- Fixed round a landing leg's tube, it seats the leg in its socket and stops it turning. The leg must come off by hand.
- Datum: the socket's mouth, downward along the tube, mm.
- Tube: carbon, 22 outside. Its end stops 1 short of the socket's floor.
- Socket mouth: 23.1 inside, 26.6 outside at the chamfers. Two opposite keyways, 3 deep, 5.4 wide at the mouth and 4.8 at the floor.
- A threaded collar, 27.6 bore, draws the leg up. Its lip lies 11.6 below the mouth, with a 22 × 2 O-ring to be squeezed to 1.6.
- A 3 × 26 pin crosses the tube 5 below the mouth, square to the keyways.
- Hard landing: 265 N up the leg.
- Wet, salty decks. 40,000 a year.

The tube stops short of the socket's floor, so this ring takes the landing. Its shoulder bears on about 120 mm² of the socket's mouth, and 265 N gives 2.2 MPa. Glass-filled nylon carries that easily and doesn't corrode. I mould it and cross-drill it.

The body is 10 mm long, which leaves the O-ring its 1.6 mm above the collar's lip. It tapers from 27.4 to 27.1 mm outside, so it enters the collar's bore and leaves its mould.

Two keys stand 2.6 mm up into the 3 mm keyways. They are 5 mm wide at the foot and taper upward, with about 0.2 mm a side to find their way in by hand.

Glue holds the ring to the tube, and the pin backs it up. If the glue fails, the pin sees 265 N on two 7 mm² sections, or 19 MPa.

The model, in build123d:

```python
"""Ferrule. z runs up the tube from the socket's mouth, so what lies below the mouth is negative."""

import math
from functools import cache
from build123d import *

def tan(degrees):
    return math.tan(math.radians(degrees))


def rect(x0, x1, y0, y1, r=0):
    return [(x1, y1, r), (x0, y1, r), (x0, y0, r), (x1, y0, r)]


UP = (0, 0, 1)
DOWN = (0, 0, -1)
LEFT = (0, 1, 0)
GLUE = 0.1
CROSS_PIN_D = 3  # a bonded pin clocks each tube joint and backs up its glue
STRUT_D = 22
FERRULE_D = 27.4
FERRULE_L = 10


def rounded_corners(points, z, inset):
    """For each corner of an outline drawn in by inset: the corner, its radius, and its arc's start, middle and end."""
    spots, runs = [Vector(p[0], p[1], z) for p in points], []
    for k, spot in enumerate(spots):
        a, b = (spot - spots[k - 1]).normalized(), (spots[(k + 1) % len(spots)] - spot).normalized()
        turn = math.atan2(a.cross(b).Z, a.dot(b))
        inward = Vector(-a.Y - b.Y, a.X + b.X).normalized()
        corner = spot + inward * (inset / math.cos(turn / 2))
        r = max(points[k][2] - inset * math.copysign(1, turn), 0.3) if points[k][2:] and points[k][2] else 0
        lead, sag = r * abs(math.tan(turn / 2)), math.copysign(r / math.cos(turn / 2) - r, turn)
        runs.append((corner, r, corner - a * lead, corner + inward * sag, corner + b * lead))
    return runs


def outline(points, z=0, inset=0, plane=Plane.XY):
    """A face from an anticlockwise list of (x, y) or (x, y, corner radius), drawn in by inset."""
    runs, edges = rounded_corners(points, z, inset), []
    for k, (_, r, start, middle, end) in enumerate(runs):
        edges.append(Edge.make_line(runs[k - 1][-1], start))
        if r:
            edges.append(Edge.make_three_point_arc(start, middle, end))
    return plane * Face(Wire(edges))


def sections(points, *levels, plane=Plane.XY):
    """The outline at each (height, inset), for a drafted loft."""
    return [outline(points, z, inset, plane) for z, inset in levels]


def half(*points):
    """A half section (radius, z), to be revolved about z."""
    return outline(points, plane=Plane.XZ)


def post(at, along, d, length, draft=0.5):
    """A boss or core pin that starts at its root and is d across at its tip."""
    plane = Plane(at, z_dir=along)
    if not draft:
        return Solid.make_cylinder(d / 2, length, plane)
    return Solid.make_cone(d / 2 + length * tan(draft), d / 2, length, plane)


def cut(shapes):
    add(shapes, mode=Mode.SUBTRACT)


def hole(at, along, d, depth, **more):
    return {"at": tuple(at), "along": tuple(along), "d": d, "depth": depth, **more}


def cross_hole(at, along):
    """For a cross pin whose middle lies at this place."""
    return hole(Vector(at) - Vector(along) * 15, along, CROSS_PIN_D + GLUE, 30)


def drilled(h):
    """A drilled hole with its point; a thread stands at its major diameter."""
    r, depth = h["d"] / 2, h["depth"]
    wide, reach = h.get("tap", h.get("ream", 0)) / 2, h.get("tap_depth", depth - 0.5)
    mouth = [(wide, 0), (wide, reach), (r, reach)] if wide else [(r, 0)]
    return Solid.revolve(half((0, 0), *mouth, (r, depth), (0, depth + 0.6 * r)), 360, Axis.Z).moved(Plane(h["at"], z_dir=h["along"]).location)


def drill(holes):
    cut([drilled(h) for h in holes])


FERRULE_HOLE = cross_hole((0, 0, -FERRULE_L / 2), LEFT)


@cache
def ferrule_moulding():
    with BuildPart() as ferrule:
        loft(sections(rect(-13.3, 13.3, -2.5, 2.5), (0, 0), (2.6, 0.26)), ruled=True)  # keys
        add(post((0, 0, 0), DOWN, FERRULE_D - 0.3, FERRULE_L, 0.8))
        cut(post((0, 0, -FERRULE_L), UP, STRUT_D + 0.15, FERRULE_L + 2.6, 0.8))
    return ferrule.part


with BuildPart() as ferrule:
    add(ferrule_moulding())
    drill([FERRULE_HOLE])

result = ferrule.part
```
